Upper, turning half of a 69 mm ball that aims a phone. It covers the electronics and carries the phone holder. Datum: ball centre, z up, front -y, mm.
- Fixed bowl below: rim at z 0, lip from radius 31.9 to 33, top z 1.7. Must not rub; must shed splashes.
- Inner frame: four 2.2 mm screws from below at radius 27.5, at -135, -45, 32 and 148 degrees from +x, meeting at z 4.
- Holder: 1/4-20 bolt on the axis, hexagon head 11.1 x 4, tip z 44.1. A wheel on it, hollow underneath within a radius of 13.7, has its rim's underside at z 32.8 and a 9 mm flange down to z 32.3, and screws down from there by up to 1 mm.
- Front: lamp ring 12.2 across, face y -31, z 20.3, to be shaded from above; camera ring 6.6 across, tapered 12 degrees a side, face y -32.2, z 9.8; light pipe 2.2 across, face y -34.5, z 4.
- Rear: charging plug 12.35 x 6.5 at x 5, z 11.4; button 7.4 across at x -10, z 11.9; light pipe 2.2 across, face y 32.8, at x -4.2, z 10.3; 1.9 mm tether of the soft port plug at x 5, z 18.
- Inside: camera board 29 wide, from y -20.4 to -21.4, its shoulders at z 15.5, to be kept from lifting.
- 1 N m tipping on the bolt. 50,000 a year.

The bolt must not turn, pull out or leak. I mould the ABS shell round its head, which needs no nut or seal. An 18 mm boss leaves at least 2.6 mm of plastic round the hexagon's corners, with 2.9 mm above the head and 1.8 mm below. A shallow well on top lets the wheel's flange sink in without touching.

The general wall is 2 mm. At the seam the skirt thins to about 1 mm, so that it passes outside the bowl's lip with 0.5 mm of room: water has to climb to get in, and nothing rubs. The seam itself is 0.6 mm.

Front and rear openings lie across the mould's pull, so each side gets one slide. The front slide also forms a hood round the lamp. The hood ends flush with the lamp ring's face at y -31 and alone would shade nothing, so a brow over the ring's upper half runs on 5 mm, to y -36. It is 1.2 mm thick outside a radius of 6.4 mm and rooted back in the shell, and it shades that half from light more than 53 degrees above level. The charging opening is 13 x 7 mm with small corners, for nearly square plug bodies.

Four long bosses reach down to the frame's screws. Raised panels, 0.5 mm proud, border the openings.

CAD program (build123d, mm):

```python
"""Dome."""

import functools
import math
from build123d import *

DRAFT, LEAST_DRAFT = 1, 0.6  # degrees
ROOT_R = 0.6  # inside corners of the mouldings
LOW = (Align.CENTER, Align.CENTER, Align.MIN)
PILOT = 1.75
BOSS = 5
UNC_D = 6.35
UNC_AF = 11.1
BALL_R = 34.5
SEAM = 0.6
WALL = 2
LIP_R, LIP_H, LIP_GAP = (31.9, 33), 1.7, 0.5  # labyrinth under the dome's skirt
CROWN_R, BAND_Z, CREASE_Z, DOME_TOP = 34.2, 3.1, 4, 32.5
PANEL_RISE, PANEL_Z = 0.5, 20.3
FRONT_PANEL_W, SIDE_PANEL_W = 15, 17.4
REAR_PANEL_W, REAR_PANEL_TOP = 32, 22
HOOD_R, HOOD_Y, HOOD_CONE, HOOD_BORDER, HOOD_EDGE = 6.9, 31, 7, 0.5, 0.4
BROW_R, BROW_T, BROW_Y = 6.4, 1.2, 36  # runs on 5 ahead of the lamp ring, to shade it
LAMP_D = 12.2
LAMP_BORE = 11.2
CAMERA_Z = 9.8
CAMERA_Y = 32.2
CAMERA_D = 6.6
BEZEL_T = 1
EYE_TAPER = 12
PIPE_Z, PIPE_D, PIPE_Y = 4, 2.2, 34.5
PIPE_SHANK, PIPE_HEAD, PIPE_L = 1.7, 1.2, 3.2  # ends ahead of the camera, so that the dome lifts off
CHARGE_PIPE = (-4.2, 32.8, 10.3)  # the charge lamp's light pipe
PORT_X, PORT_Z, PORT_W, PORT_H, PORT_CORNER = 5, 11.4, 13, 7, 1.2
TETHER_Z = 18
TETHER_HOLE = 2.2
BARB_Y = 18.9
PLUG_TRAVEL = 6
BUTTON_X = -10
BUTTON_Z = 11.9
BUTTON_D = 7.4
STUD_L, STUD_HEAD, STUD_Z = 15.9, 4, 28.2  # hexagon bolt 1/4-20 x 5/8, its head moulded in
WELL_R, WELL_Z, STUD_BOSS_R, STUD_BOSS_Z, CROWN_UNDER = 8, 31.1, 9, 22.4, 29.2
TOWER_R = 27.5
TOWER_ANGLES = (45, 122, -122, -45)
TOWER_Z = 4
CAMERA_BOARD_Y = 20.4
CAMERA_BOARD_W = 29
CAMERA_BOARD_SHOULDER = 15.5


def outline(*steps):
    """A closed flat outline of corners (u, v) and arcs (through, end)."""
    edges, at = [], steps[0]
    for step in (*steps[1:], steps[0]):
        if isinstance(step[0], tuple):
            edges.append(Edge.make_three_point_arc(at, *step))
            at = step[1]
        elif step != at:
            edges.append(Edge.make_line(at, step))
            at = step
    return Face(Wire(edges))


def rounded(face, radius, *corners):
    """An outline with these of its corners rounded."""
    return face.fillet_2d(radius, [face.vertices().sort_by_distance(corner)[0] for corner in corners])


def polar(radius, degrees):
    return radius * math.cos(math.radians(degrees)), radius * math.sin(math.radians(degrees))


def slope(length, degrees=DRAFT):
    return length * math.tan(math.radians(degrees))


def at_height(radius, z):
    """The point of a ball's section at height z."""
    return math.sqrt(radius**2 - z**2), z


def post(diameter, end, root, draft=DRAFT, mode=Mode.ADD):
    """A boss or a cored hole along z, of that diameter at its end and wider by the draft at its root."""
    small, large, height = diameter / 2, diameter / 2 + slope(abs(end - root), draft), abs(end - root)
    with Locations((0, 0, min(end, root))):
        if draft:
            Cone(*((large, small) if root < end else (small, large)), height, align=LOW, mode=mode)
        else:
            Cylinder(small, height, align=LOW, mode=mode)


def hole(diameter, end, mouth, draft=0):
    post(diameter, end, mouth, draft, Mode.SUBTRACT)


def pilot(end, mouth, diameter=PILOT):
    """The cored hole of a thread-forming screw, of that diameter where the thread grips."""
    hole(diameter - 2 * slope(abs(end - mouth) - 2.5, LEAST_DRAFT), end, mouth, LEAST_DRAFT)


def drafted(face, plane, *depths, draft=DRAFT):
    """A prism that is widest on a parting plane and narrows over each of these signed depths."""
    parts = [Solid.extrude_taper(plane * (face if face.normal_at().Z * d > 0 else -face), plane.z_dir * d, draft) for d in depths]
    return parts[0].fuse(*parts[1:]) if parts[1:] else parts[0]


FRONT = -90  # where the camera looks, as an angle about z
TOWERS = [Rot(0, 0, FRONT + angle) * Pos(TOWER_R, 0) for angle in TOWER_ANGLES]
FORWARD = Plane.XZ  # u = x, v = z, looking out to the front
BACKWARD = Plane((0, 0, 0), x_dir=(-1, 0, 0), z_dir=(0, 1, 0)).location
PIPES = [FORWARD.location * Pos(0, PIPE_Z, PIPE_Y), Pos(*CHARGE_PIPE) * BACKWARD]


def dome_skin(raised=False):
    """The dome as a solid: its plain skin, or the skin of its raised panels."""
    radius = CROWN_R + PANEL_RISE * raised
    band = (BALL_R - 0.05, BAND_Z)
    with BuildPart() as skin:
        with BuildSketch(Plane.XZ):
            add(outline((0, SEAM), (BALL_R, SEAM), band, at_height(radius, CREASE_Z + 0.7 * raised), (polar(radius, 40), at_height(radius, DOME_TOP)), (0, DOME_TOP)))
        revolve(axis=Axis.Z)
    return skin.part


def panel(width, top, corner):
    """Outline of a raised panel, a little narrower at the top."""
    face = outline((-width / 2 - 0.2, BAND_Z), (width / 2 + 0.2, BAND_Z), (width / 2 - 0.2, top), (0.2 - width / 2, top))
    return face.fillet_2d(corner, face.vertices().group_by(Axis.Y)[-1])


@functools.cache
def dome_room():
    """The room inside the dome, less what stands in it"""
    inner, skirt, rebate = CROWN_R - WALL, LIP_R[1] + LIP_GAP, LIP_H + SEAM
    with BuildPart() as room:
        with BuildSketch(Plane.XZ):
            root = (STUD_BOSS_R + 0.15, CROWN_UNDER)
            section = outline((0, SEAM), (skirt + 0.03, SEAM), (skirt, rebate), at_height(inner, rebate), (polar(inner, 40), at_height(inner, CROWN_UNDER)),
                              root, (STUD_BOSS_R, STUD_BOSS_Z + 1), (STUD_BOSS_R - 1, STUD_BOSS_Z), (0, STUD_BOSS_Z))
            add(rounded(section, 2 * ROOT_R, root))
        revolve(axis=Axis.Z)
        with Locations(*TOWERS):
            post(BOSS, TOWER_Z, 22, LEAST_DRAFT, Mode.SUBTRACT)
            add(drafted(Face.make_rect(6, 1.6), Plane((4.5, 0, 17)), TOWER_Z + 1.3 - 17, draft=LEAST_DRAFT), mode=Mode.SUBTRACT)
        with BuildSketch(Plane.XY.offset(25)):  # ribs that keep the camera board down
            with Locations(*((side * (CAMERA_BOARD_W / 2 - 1.4), -CAMERA_BOARD_Y - 2.5) for side in (-1, 1))):
                Rectangle(1.4, 7)
        extrude(amount=CAMERA_BOARD_SHOULDER + 0.25 - 25, taper=LEAST_DRAFT, mode=Mode.SUBTRACT)
    return room.part


@functools.cache
def make_dome():
    with BuildPart() as dome:
        add(dome_skin())
        with BuildPart():
            extrude(FORWARD * panel(FRONT_PANEL_W, PANEL_Z + 4, 4), BALL_R + 1, dir=(0, -1, 0))
            extrude(FORWARD * panel(REAR_PANEL_W, REAR_PANEL_TOP, 7), BALL_R + 1, dir=(0, 1, 0))
            extrude(Plane.YZ * panel(SIDE_PANEL_W, PANEL_Z + SIDE_PANEL_W / 2 - 0.3, SIDE_PANEL_W / 2 - 0.3), BALL_R + 1, both=True)
            with Locations(FORWARD.location * Pos(0, PANEL_Z)):  # the front panel runs on round the hood as a border
                post(2 * (HOOD_R + HOOD_BORDER), HOOD_Y, 12, HOOD_CONE)
            add(dome_skin(raised=True), mode=Mode.INTERSECT)
        with BuildPart() as hood:  # hood over the lamp
            with Locations(FORWARD.location * Pos(0, PANEL_Z)):
                post(2 * HOOD_R, HOOD_Y, 16, HOOD_CONE)
            fillet(hood.faces().sort_by(Axis.Y)[0].edges(), HOOD_EDGE)
        with Locations(FORWARD.location * Pos(0, PANEL_Z)):
            hole(LAMP_D + 0.6, HOOD_Y, BALL_R, 40)  # cut before the brow is there, as it would sever it
        with BuildPart():  # brow over the lamp ring's upper half, drafted for the front slide
            with Locations(FORWARD.location * Pos(0, PANEL_Z)):
                post(2 * (BROW_R + BROW_T), BROW_Y, 16, LEAST_DRAFT)
                hole(2 * BROW_R, HOOD_Y - BEZEL_T, BROW_Y, LEAST_DRAFT)
            split(bisect_by=Plane((0, -BROW_Y, PANEL_Z - 0.3), x_dir=(1, 0, 0), z_dir=(0, slope(1), 1)), keep=Keep.TOP)
        add(dome_room(), mode=Mode.SUBTRACT)
        with Locations(*TOWERS):
            pilot(TOWER_Z + 12.5, TOWER_Z)
        hole(2 * WELL_R, WELL_Z, DOME_TOP, 20)  # the flange of the wheel's insert sinks into it
        with Locations((0, 0, STUD_Z)):
            add(make_stud(), mode=Mode.SUBTRACT)
        with Locations(FORWARD.location * Pos(0, PANEL_Z)):
            hole(LAMP_D + 0.1, HOOD_Y - BEZEL_T, HOOD_Y, DRAFT)
            hole(LAMP_BORE - 0.25, 17, HOOD_Y - BEZEL_T, LEAST_DRAFT)
        with Locations(FORWARD.location * Pos(0, CAMERA_Z)):
            hole(CAMERA_D + 0.04 - 2 * slope(4, EYE_TAPER), CAMERA_Y - 4, CAMERA_Y, EYE_TAPER)
            hole(CAMERA_D + 0.4, CAMERA_Y, BALL_R, 20)
        with Locations(*PIPES):
            hole(PIPE_D + 0.05, -PIPE_HEAD, 1.5)
            hole(PIPE_SHANK + 0.05, -PIPE_L - 0.5, 0)
        with BuildSketch(FORWARD.offset(-BALL_R)):  # charging port and button
            with Locations((PORT_X, PORT_Z)):
                add(port(0.1))
            with Locations((BUTTON_X, BUTTON_Z)):
                Circle(BUTTON_D / 2 + 0.05)
        extrude(amount=10.5, taper=LEAST_DRAFT, mode=Mode.SUBTRACT)
        with Locations(Pos(PORT_X, 0, TETHER_Z) * BACKWARD):  # for the port plug's tether
            hole(TETHER_HOLE, BARB_Y + PLUG_TRAVEL - 1, BALL_R)
    return dome.part


def port(more=0):
    """The outline of the charging port, or one that lies so far outside it."""
    face = Face.make_rect(PORT_W + 2 * more, PORT_H + 2 * more)
    return face.fillet_2d(PORT_CORNER + more, face.vertices())


def hexagon(across, thread, height):
    with BuildPart() as nut:
        with BuildSketch():
            RegularPolygon(across / 2, 6, major_radius=False)
            if thread:
                Circle(thread / 2, mode=Mode.SUBTRACT)
        extrude(amount=height)
    return nut.part


def make_stud():
    """Stands on its head, which ends at z = 0."""
    with BuildPart() as stud:
        with Locations((0, 0, -STUD_HEAD)):
            add(hexagon(UNC_AF, 0, STUD_HEAD))
        Cylinder(UNC_D / 2, STUD_L, align=LOW)
        chamfer(stud.edges().sort_by(Axis.Z)[-1], 0.6)
    return stud.part


result = make_dome()
```
